A cable chain brings power and signals to a robot's travelling head. Its moving end needs a support behind the head. Datum, seen from the robot's front: the left of two M4 threads in the flat rear face of the head's frame; x to the right.

- The second thread is at x 29, same height.
- The chain's underside lies 14 mm above the datum. Its body is 30 mm wide, from 27 to 57 mm behind the face, and starts at x −15.
- Its lug has two M4 holes at x −5 and 15, 19 mm behind the face.
- Cables enter the frame through a grommet whose flange begins at height 14, so that space stays free.
- Load: allow 10 N down on the chain's middle, with starts and stops along x.
- Fitted once, dry indoor air, 400 a year.

An angle answers this: one leg on the frame, one under the chain. I cut it from 2 mm DC01, fold it once and zinc-plate it.

The level leg reaches 57 mm back, so the chain lies on it across its full width rather than hanging from its lug. It is 52 mm wide and starts just left of the chain's end. With 10 N at 42 mm the bend sees 420 N mm / (52 × 2² / 6) = 12 MPa, and the leg dips about 0.03 mm. The upright leg can lift off the frame above its screws, which sit 14 mm below the shelf's top, and that lets the chain down as much again: about 0.07 mm in all, so it needs no gusset.

The upright leg hangs down 22 mm from the shelf's top. Upward it would run into the grommet. Two 4.5 mm holes take its screws, 29 mm apart, which also resist the chain's sideways tug.

The chain's holes are plain 4.5 mm as well. Two millimetres of sheet is little thread for M4, so lock nuts go underneath, where there is room.

The model, in CadQuery:

```python
"""Chain shelf. The brief's datum thread is at (-20, 103, 220) here, with x to the right, y toward the back and z up."""

import cadquery as cq

CLEAR = {3: 3.4, 4: 4.5, 5: 5.5, 6: 6.6, 8: 9}
PLATE = 2


def grid(across, along):
    return [(a, b) for a in across for b in along]


Y_CHAIN, Y_LOOP = (76, 26, 30, 9, 165, 262), (17, 201, 668)
Y_CHAIN_MOVING = grid((-252, -232), (23,))
BRIDGE_Y = 163
BEAM_FRONT = 39
RIB_TOP = 43
HEAD_X, HEAD_Y, HEAD_Z = -210, 56, 497
SPINE_BACK = BRIDGE_Y + BEAM_FRONT - RIB_TOP - HEAD_Y
SHELF_X, SHELF_SPOTS = (-37, 15), grid((-20, 9), (220,))
SHELF_Z = Y_LOOP[2] + Y_CHAIN[0] - Y_CHAIN[1] / 2 - HEAD_Z

Y_CHAIN_SHELF = [(Y_LOOP[0] + a - HEAD_X, Y_LOOP[1] - b - HEAD_Y) for a, b in Y_CHAIN_MOVING]

reach = Y_LOOP[1] + Y_CHAIN[2] / 2 - HEAD_Y
bottom = SHELF_SPOTS[0][1] - 8
middle = sum(SHELF_X) / 2

shelf = (
    cq.Workplane("YZ", origin=(SHELF_X[0], 0, 0))
    .polyline([
        (reach, SHELF_Z),
        (SPINE_BACK, SHELF_Z),
        (SPINE_BACK, bottom),
        (SPINE_BACK + PLATE, bottom),
        (SPINE_BACK + PLATE, SHELF_Z - PLATE),
        (reach, SHELF_Z - PLATE),
    ])
    .close()
    .extrude(SHELF_X[1] - SHELF_X[0])
)

# Bend, inside and outside
shelf = shelf.edges(
    cq.selectors.NearestToPointSelector((middle, SPINE_BACK + PLATE, SHELF_Z - PLATE))
).fillet(PLATE)
shelf = shelf.edges(
    cq.selectors.NearestToPointSelector((middle, SPINE_BACK, SHELF_Z))
).fillet(2 * PLATE)

# Screw holes in the spine flange and under the chain
shelf = (
    shelf.copyWorkplane(cq.Workplane("XZ", origin=(0, SPINE_BACK, 0)))
    .pushPoints(SHELF_SPOTS)
    .hole(CLEAR[4], PLATE)
    .copyWorkplane(cq.Workplane("XY", origin=(0, 0, SHELF_Z)))
    .pushPoints(Y_CHAIN_SHELF)
    .hole(CLEAR[4], PLATE)
)

result = shelf
```
